A foot-mounted gearmotor drives a spreader's agitator by chain, and this part carries it on the hopper's rear wall. The wall's outer face slopes at 35°. The motor's axis must run parallel to it, 104.5 mm above it, and square to the left side plate.

The motor stands 60 mm from foot to axis. Its feet, 24 mm wide, end 117 mm from the plate's inner face and take M8 bolts 13 and 107 mm from it, 40 mm either side of the axis. The plate is 3 mm thick and has two slots, 14.4 × 5.4 mm, 30 mm either side of the axis, centred 42 mm above the wall.

At a jammed start the motor gives 18 N m and the chain pulls 730 N toward the wall, 25° rearward of square, 58 mm beyond the plate's inner face. The chain has no tensioner, so the axis must sit true. Salt spray gets in; 200 a year.

Height is settled by subtraction: 104.5 − 60 = 44.5 mm from wall to motor foot. An upturned channel of 5 mm S235 gives it, with two legs to weld to the wall and room beneath for the nuts.

The chain tips the motor toward the plate and rearward. Square to the wall it presses the near feet down with 660 × 165 / 94 = 1,160 N. Its pull along the wall and the motor's torque add 37 N m / 80 mm = 460 N to the rear one, about 1,040 N in all. If a 40 mm strip of the top carries this 19 mm from a leg, the stress is 19.8 N m / 167 mm³ = 118 MPa, half the yield.

At 123 mm wide, the legs stand just outside the feet; at 131 mm long, the top supports both pairs. Two tabs enter the plate's slots and hold the chain's centre distance during welding. The blank is laser cut and bent, and the 9 mm holes are drilled afterwards, because they lie near the bends.

The model, in CadQuery:

```python
"""Motor bracket, with z square to the wall.

The origin lies below the motor's axis, at the plate's inner face and the underside of the feet, 44.5 mm above the wall.
"""

import cadquery as cq

SHEET = 3
PLATE = 5
M8 = 9
TAB = 14
BRACKET_WIDTH = 123
BRACKET_HEIGHT = 44.5
BRACKET_LENGTH = 131
BRACKET_TABS = (-30, 30)  # in the left plate, they hold the chain's centre distance
MOTOR_FEET = [(x, y) for x in (13, 107) for y in (-40, 40)]


def channel(width, top, radius):
    """Block under the height top, with its upper long edges rounded."""
    height = BRACKET_HEIGHT + top
    return (
        cq.Workplane("XY", origin=(0, 0, -BRACKET_HEIGHT))
        .box(BRACKET_LENGTH, width, height, centered=(False, True, False))
        .edges("|X and >Z")
        .fillet(radius)
    )


bracket = channel(BRACKET_WIDTH, 0, 2 * PLATE).cut(
    channel(BRACKET_WIDTH - 2 * PLATE, -PLATE, PLATE)
)
tabs = (
    cq.Workplane("XY")
    .pushPoints([(0, y) for y in BRACKET_TABS])
    .rect(2 * SHEET, TAB)
    .extrude(-PLATE)
)
bracket = (
    bracket.union(tabs)
    .copyWorkplane(cq.Workplane("XY"))
    .pushPoints(MOTOR_FEET)
    .hole(M8)
)

result = bracket
```
